The arms of a spraying multicopter are 30 mm aluminium tubes with 1.5 mm wall, gripped between two flat hub plates. This part is half of one grip: two of them face each other across the tube, whose axis lies 18 mm from either plate, and two M3 bolts, 19 mm to each side of the axis, run through both plates and both halves. An arm has two such grips, 70 and 102 mm from the aircraft's centre, and its rotor lifts up to 80 N at 525 mm. All halves should be the same piece, 2,400 a year.

With the grips only 32 mm apart, the outer one holds 80 x (525 - 70)/32 = 1.14 kN. On 30 mm of tube and 8 mm of clamp length that is 4.7 MPa, gentle enough for a 1.5 mm wall.

The half is milled from 6061-T6 as a plain profile 8 mm thick, with its two bolt holes drilled in a jig. It is symmetrical, so one piece serves above and below, inner and outer.

The bore is the tube's own 30 mm, and each half stops 0.2 mm short of the axis. The 0.4 mm gap lets the bolts squeeze the tube before the halves meet. At 46 mm wide it leaves 2.4 mm of metal on both sides of each 3.2 mm bolt hole, and 3 mm remains between tube and plate.

The part in FreeCAD (millimetres):

```python
"""Root clamp. One half; the tube runs along z."""

import FreeCAD as App
import Part
from FreeCAD import Vector

M3_CLEAR = 3.2
ROOT_D = 30
CLAMP_W, CLAMP_T, CLAMP_HALF, CLAMP_GAP, CLAMP_BOLT = 46, 8, 18, 0.4, 19

Y = Vector(0, 1, 0)
Z = Vector(0, 0, 1)


def cross_hole(middle, way, d, length=60):
    return Part.makeCylinder(d / 2, length, middle - way * (length / 2), way)


clamp = Part.makeBox(
    CLAMP_W, CLAMP_HALF - CLAMP_GAP / 2, CLAMP_T,
    Vector(-CLAMP_W / 2, CLAMP_GAP / 2, -CLAMP_T / 2),
)
clamp = clamp.cut(cross_hole(Vector(0, 0, 0), Z, ROOT_D))
for x in (-CLAMP_BOLT, CLAMP_BOLT):
    clamp = clamp.cut(cross_hole(Vector(x, 0, 0), Y, M3_CLEAR))

result = clamp.removeSplitter()
Part.show(result)
```
